- A grip on the rear panel of a server's motherboard tray, for handling the tray when it is taken out.
- Seat: upright steel sheet, 1 mm thick, reached by a screwdriver from its other side.
- Datum: middle of the free area on that sheet.
- Neighbours: network jacks begin 22 mm to either side. Lamp holes begin 6 mm above. A screw for a card slot's frame, driven from the rear, has its axis 7 mm above and 5 mm to the left, seen from the rear; its 6 mm head begins 4 mm above.
- Load: 50 N in any direction, at the grip.
- Room rearward: 40 mm.
- Must take a finger, without sharp edges.
- 2,000 a year.

A finger needs a smooth loop, and the free strip between jacks and lamps is narrow. A bent 5 mm rod of S235 steel suits both, and it needs no tool of its own beyond a bending former.

- **Span:** legs 32 mm apart reach 18.5 mm to either side, clear of the jacks, and leave 27 mm for the finger.
- **Reach:** 26 mm to the rod's middle leaves 23.5 mm behind it. The rod's upper side lies 2.5 mm above the datum, 4.5 mm below the axis of the slot frame's screw, so a 6 mm screwdriver blade passes.
- **Bends:** 7.5 mm radius at the rod's middle, which starts well beyond the threads.
- **Ends:** tapped M3, 6 mm deep, for screws through the sheet.

The worst load is 50 N across the loop. Each leg takes 25 x 26 = 650 N mm at its tapped end, where the section modulus is 10.7 mm³. That gives 61 MPa, far below the steel's 235 MPa. Black paint protects the rod, with the threads masked.

CAD program (FreeCAD, mm):

```python
"""Tray handle. The origin is the datum on the sheet; +z points rearward and +y up."""

import math

import FreeCAD as App
import Part
from FreeCAD import Vector

ROD = 5
HANDLE_TAP = 6
PULL_SPAN = 32
PULL_REACH = 26
PULL_R = 7.5

span = PULL_SPAN
reach = PULL_REACH
r = PULL_R

k = r * (1 - math.sqrt(0.5))
p1 = Vector(-span / 2, 0, 0)
p2 = Vector(-span / 2, 0, reach - r)
p3 = Vector(-span / 2 + r, 0, reach)
p4 = Vector(span / 2 - r, 0, reach)
p5 = Vector(span / 2, 0, reach - r)
p6 = Vector(span / 2, 0, 0)

path = Part.Wire([
    Part.LineSegment(p1, p2).toShape(),
    Part.Arc(p2, Vector(-span / 2 + k, 0, reach - k), p3).toShape(),
    Part.LineSegment(p3, p4).toShape(),
    Part.Arc(p4, Vector(span / 2 - k, 0, reach - k), p5).toShape(),
    Part.LineSegment(p5, p6).toShape(),
])
profile = Part.Wire(Part.makeCircle(ROD / 2, p1))
rod = path.makePipeShell([profile], True, False)

ends = [p1, p6]
holes = [Part.makeCylinder(3 / 2, HANDLE_TAP, p) for p in ends]
tips = [Part.makeCylinder(2.5 / 2, HANDLE_TAP + 1, p) for p in ends]

result = rod.cut(holes).cut(tips)
Part.show(result)
```
